This shaft runs through the middle of a pinch-held flying toy and carries the grip from finger to thumb past a running propeller. Heights are from the upper face of a thrust washer (hole 1.6 mm), upward.

- Propeller bearings, bore 2: at 0 to 2 and 5 to 7. A spacer, bore 2.12, fills 7 to 8.6.
- An E-clip DIN 6799 1.5, 0.4 thick, sits at 8.9 and supports the upper finger hub.
- Upper hub: bore 2.12 from 9.3 to 13.65, then a recess 2.8 across and 0.85 deep. The hub must stay captive and free.
- Cage bearings, bore 1.5: at -2.5 to -0.5 and -16.5 to -14.5.
- Lower finger hub: plastic, blind bore 1.35 from -17.3 to -25, fixed to the shaft. Its upper face, at -16.5, stops the lower cage bearing; its mouth there is 1.62 across down to -17, then narrows to the bore.
- Loads: 30 N pinch; 10 N sideways at height 13.65 and at -24.5.
- The cage needs 0.15 mm of axial play.
- Everything but the clip is threaded on from below.
- Handled by children, so it must not rust. 500,000 a year.

Bending sizes this shaft. The 10 N knock at 13.65 acts 15.15 mm above the middle of the upper cage bearing, where the bore allows only 1.5 mm: 151.5 N mm / 0.331 mm³ = 458 MPa. Soft stainless would stay bent, so I use 420, hardened.

Diameters step down from the top: head 2.6, neck 2, journal 1.5, knurled end 1.4 mm. Every piece but the clip therefore slides on from below, and the knurl passes the bearings before it grips the lower hub. The end bottoms in the blind bore, so the pinch does not rely on the knurl.

The neck's shoulder stops 0.15 mm above the washer, which gives the cage its play. The head lies 0.15 mm above the hub's seat and keeps the hub captive. A groove 0.45 mm wide, 1.5 mm at its floor, takes the clip.

At half a million a year, heading wire wastes far less steel than turning from bar. Neck and journal are ground after hardening.

CAD program (CadQuery, mm):

```python
"""Spindle. The finger pinch goes from the upper finger hub (the guard hub) through the clip in its groove, and down the spindle to the lower one.

z = 0 is the underside of the head, 13.8 above the thrust washer's upper face. The constants that end in _Z count from a plane 1.5 above that face."""

import cadquery as cq

SPINDLE_D, SPINDLE_L, HEAD_D, HEAD_H = 1.5, 38.8, 2.6, 0.6
NECK_D, END_D, END_L = 2, 1.4, 8  # the neck carries guard hub and propeller; the knurled end passes the bearings
BEARING_W = 2
UPPER_BEARING_Z = -4
WASHER_T = 0.5
CLIP_T = 0.4
GROOVE_D = 1.5
GROOVE_W = 0.45
COLLAR_L = 1.6
END_PLAY, CAGE_PLAY = 0.3, 0.15  # of the propeller under the clip, and of the cage under the neck's shoulder
WHEEL_W = 1.6
WHEEL_NOSE = 0.6
WHEEL_Z = UPPER_BEARING_Z + BEARING_W + WASHER_T
PROP_HUB_H = 4.8
PROP_Z = WHEEL_Z + WHEEL_NOSE + WHEEL_W
COLLAR_Z = PROP_Z + PROP_HUB_H
CLIP_Z = COLLAR_Z + COLLAR_L + END_PLAY
GUARD_HUB_Z = CLIP_Z + CLIP_T
HEAD_SEAT, HEAD_PLAY = 4.35, 0.15
SPINDLE_Z = GUARD_HUB_Z + HEAD_SEAT + HEAD_PLAY
NECK_L = SPINDLE_Z - WHEEL_Z - CAGE_PLAY


def spindle_outline(stock=0):
    """From the end up: knurled end, journal, neck and head. Journal and neck are headed with so much stock a side, and ground."""
    end, journal, neck, step = END_D / 2, SPINDLE_D / 2 + stock, NECK_D / 2 + stock, END_L - SPINDLE_L
    return [(0, -SPINDLE_L), (end - 0.2, -SPINDLE_L), (end, 0.3 - SPINDLE_L), (end, step), (journal, step + 2 * (journal - end)),
            (journal, -NECK_L - 5 * stock), (neck, -NECK_L), (neck, 0), (HEAD_D / 2, 0), (HEAD_D / 2, HEAD_H - 0.2), (HEAD_D / 2 - 0.25, HEAD_H), (0, HEAD_H)]


spindle = cq.Workplane("XZ").polyline(spindle_outline()).close().revolve(360, (0, 0, 0), (0, 1, 0))
groove = (
    cq.Workplane("XY")
    .workplane(offset=CLIP_Z - SPINDLE_Z)
    .circle(NECK_D)
    .circle(GROOVE_D / 2)
    .extrude(GROOVE_W)
)

result = spindle.cut(groove)
```
